A robot's lifting mast slides through the roof of its chest, and rain that gets past the wiper on top must be held back below. The mast's plastic sleeve is 92 mm square with 14 mm corners and has grooves all round, 3 mm deep and 12 mm tall, every 46 mm. The hole in the roof is 97 mm square. The sleeve travels 300 mm at 20 mm/s, and the lift has little force to spare for friction. Below the roof there are 18 mm of free height, and at least 59 mm to each side of the mast's axis. One per robot makes 200 a year.

The grooves rule out a thin lip: each time one passes, the lip would hang free. I use a ring of soft oiled felt 16 mm tall. That is 4 mm more than a groove, so some of the felt always touches the full section of the sleeve.

The inside is 90 mm square, 1 mm smaller than the sleeve on each side. With a ring 8 mm wide, the felt is squeezed by an eighth, enough to touch all round while it still slides easily. Oil keeps water from soaking in.

The outside is 106 mm square. This leaves a ledge of 4.5 mm round the roof's hole, where the felt is glued to the underside. The ring is cut by laser from dry sheet, and oiled only once the glue has set, because glue doesn't hold on oily felt. Felt slows water down but doesn't stop a jet, so the space below it must still drain.

The part in OpenSCAD (millimetres):

```openscad
// Sleeve seal. Under the chest's roof; it is taller than the sleeve's grooves, and so always touches all round.

$fn = 96;

sleeve = [92, 92, 14];
sleeve_seal = 16;  // height of the soft oiled felt; its width of 8 is squeezed by an eighth
eps = 0.01;

module oblong(width, height, radius) {
    offset(r = radius)
        square([width - 2 * radius, height - 2 * radius], center = true);
}

module round_sleeve(grow) {
    oblong(sleeve[0] + 2 * grow, sleeve[1] + 2 * grow, sleeve[2] + grow);
}

difference() {
    linear_extrude(sleeve_seal)
        round_sleeve(7);
    translate([0, 0, -eps])
        linear_extrude(sleeve_seal + 2 * eps)
            round_sleeve(-1);
}
```
